- Turns the drive unit of a truck about its vertical steering axis, through ±90°.
- Datum: the gearbox shoulder on which the gear rests (z 0), with a neck of Ø159.95 rising through it.
- Driven by a pinion of module 3 with 18 teeth and a 20° pressure angle, 177 mm from the axis, between z −2 and z 32.
- Above it a slewing bearing: the inner ring (bore 160, outside Ø216) rests on the gear at z 33. The fixed outer ring begins at z 35 and reaches out to Ø292.
- Eight M10 screws on Ø188 pass through inner ring and gear into the gearbox.
- Steering torque 310 N m, 700 N m at peak. The wheel load of 16 kN passes through the gear into the bearing.
- Open to floor dust, lightly greased; 300 a year.

A centre distance of 177 mm with an 18-tooth pinion of module 3 leaves 100 teeth for the gear, on a 300 mm pitch circle. At peak torque the tooth force is 700 / 0.15 = 4.7 kN. Over a 30 mm face the tooth root sees about 4,667 / (30 × 3 × 0.447) = 116 MPa, which tempered 42CrMo4 carries without hardening.

The toothed rim is 30 mm high, and a central boss of Ø212 rises to 33 mm. The turning inner ring sits on this boss, while the rim stays 5 mm below the fixed outer ring. Without the step that gap would be only 2 mm.

The 160 mm H7 bore centres the gear on the gearbox neck, so the teeth run true to the steering axis. Eight 11 mm holes let the bearing's own screws clamp it.

It is turned from a ring, hobbed, drilled and blackened. Each tooth is cut 0.25 mm thin for backlash.

CAD program (FreeCAD, mm):

```python
"""Steering gear."""

import math
import FreeCAD as App
import Part
from FreeCAD import Vector

LEAD_IN = 0.7
CLEAR = {3: 3.4, 4: 4.5, 5: 5.5, 6: 6.6, 8: 9, 10: 11, 12: 13.5, 16: 17.5}


def polar(radius, angle, z=0):
    return Vector(radius * math.cos(math.radians(angle)), radius * math.sin(math.radians(angle)), z)


def bolt_circle(d, count, z=0, start=0):
    return [polar(d / 2, start + 360 * k / count, z) for k in range(count)]


GEAR_W = 30
GEAR_H = 33
NECK_D = 160
MODULE = 3
GEAR_TEETH = 100
BACKLASH = 0.25
SLEW_RACE = 216
RING_SCREWS = bolt_circle(188, 8)


def bore(d, depth):
    """H7 through hole with a lead-in at both ends."""
    r = d / 2
    profile = Part.makePolygon([
        Vector(0, 0, 0),
        Vector(r + LEAD_IN, 0, 0),
        Vector(r, 0, LEAD_IN),
        Vector(r, 0, depth - LEAD_IN),
        Vector(r + LEAD_IN, 0, depth),
        Vector(0, 0, depth),
        Vector(0, 0, 0),
    ])
    return Part.Face(profile).revolve(Vector(0, 0, 0), Vector(0, 0, 1), 360)


def gear_outline(teeth):
    pitch, pressure = MODULE * teeth / 2, math.radians(20)
    base, root, tip = pitch * math.cos(pressure), pitch - 1.25 * MODULE, pitch + MODULE

    def involute(a):
        return math.tan(a) - a

    def half(r):
        return math.degrees((math.pi * MODULE / 2 - BACKLASH) / (2 * pitch) + involute(pressure) - involute(math.acos(base / r)))

    edges = []
    for angle in [360 * k / teeth for k in range(teeth)]:
        rising = [polar(r, angle - half(r)) for r in (root, pitch, tip)]
        falling = [polar(r, angle + half(r)) for r in (tip, pitch, root)]
        next_root = polar(root, angle + 360 / teeth - half(root))
        edges.append(Part.Arc(*rising).toShape())
        edges.append(Part.LineSegment(rising[-1], falling[0]).toShape())
        edges.append(Part.Arc(*falling).toShape())
        edges.append(Part.LineSegment(falling[-1], next_root).toShape())
    return Part.Face(Part.Wire(edges))


gear = gear_outline(GEAR_TEETH).extrude(Vector(0, 0, GEAR_W))
gear = gear.fuse(Part.makeCylinder((SLEW_RACE - 4) / 2, GEAR_H)).removeSplitter()
gear = gear.cut(bore(NECK_D, GEAR_H))
for p in RING_SCREWS:
    gear = gear.cut(Part.makeCylinder(CLEAR[10] / 2, GEAR_H, p))

result = gear.removeSplitter()
Part.show(result)
```
